A gantry's square column stands on a floor plate and is braced by a hollow, four-sided base. This part closes and braces the side toward the load.

Datum: the column's axis at the top of the floor plate.
- Column: 350 mm square, its face 175 mm from the axis. Its corners are rounded to 20 mm, so the face is flat over 310 mm. The part meets it 1,000 mm up, where this part and the neighbouring sides are each 350 mm wide.
- Floor plate: the part's inner face stands on it 780 mm from the axis, on a line 820 mm long, centred. The floor plate ends at 845 mm.
- The neighbouring sides meet its two sloping edges, inner corner to inner corner.
- Load: a horizontal thrust of 11 kN from the column at the upper edge.
- All joints are permanent and painted; indoor use.
- 90 a year.

The thrust runs down the slope. The face rises 1,000 mm over 605, so it is 1,169 mm long and carries 11 × 1,169/605 = 21 kN. Taken as a free strip 350 mm wide, a 10 mm plate buckles at 44 kN, but a 6 mm one at under 10 kN. I take 10 mm S235, which welds easily.

The outline is a plain trapezoid, 820 to 350 mm, so laser cutting gives it in one pass without tooling. Foot and side edges stay square: as the plates lean, they leave open grooves outside for the weld.

The upper edge is different. The plate leans 31° from the column, and a square edge would touch it only along a sharp corner. I lengthen the plate by 5 mm and grind a bevel 3 mm deep into its inner corner. It lies flat on the column over the middle 310 mm, and the remaining 7 mm of edge forms the weld groove.

The last 20 mm at each end run past the column's rounded corners. Left alone, a gap of 8 mm stays open there between the column and the two sides that meet, and the base is not closed. I plug each gap with a 20 mm piece of 6 mm steel rod, upright and level with the upper edges. The gap widens below, so the rod is first tacked to the column's corner. The slits left beside it are under 4 mm wide; the weld runs over them and the rod, and closes the base.

The model, in FreeCAD:

```python
"""Long pyramid plate. Its upper edge is bevelled to lie flat on the column.

Drawn lying down: the origin is the middle of the inner face's lower edge, y runs up the slope and z points outward.
"""

import math
import FreeCAD as App
import Part
from FreeCAD import Vector

PLATE = 10
BASE_L, BASE_W, BASE_H, BASE_SHIFT = 1100, 820, 1000, -230  # inside the plates
WELD_BEVEL = 3
TUBE = 350
HALF = TUBE / 2
SPREAD = BASE_L / 2 - BASE_SHIFT - HALF
SLANT = math.hypot(SPREAD, BASE_H)


def outline(corners):
    return Part.Face(Part.makePolygon([*corners, corners[0]]))


plate = outline([
    Vector(-BASE_W / 2, 0, 0),
    Vector(BASE_W / 2, 0, 0),
    Vector(HALF, SLANT, 0),
    Vector(-HALF, SLANT, 0),
]).extrude(Vector(0, 0, PLATE))

# At each end of the upper edge a piece of 6 mm rod is welded into the gap at the column's rounded corner
top = SLANT + WELD_BEVEL * BASE_H / SPREAD
bevel = outline([
    Vector(-HALF, SLANT, 0),
    Vector(-HALF, top, WELD_BEVEL),
    Vector(-HALF, top, PLATE),
    Vector(-HALF, SLANT, PLATE),
]).extrude(Vector(TUBE, 0, 0))

result = plate.fuse(bevel).removeSplitter()
Part.show(result)
```
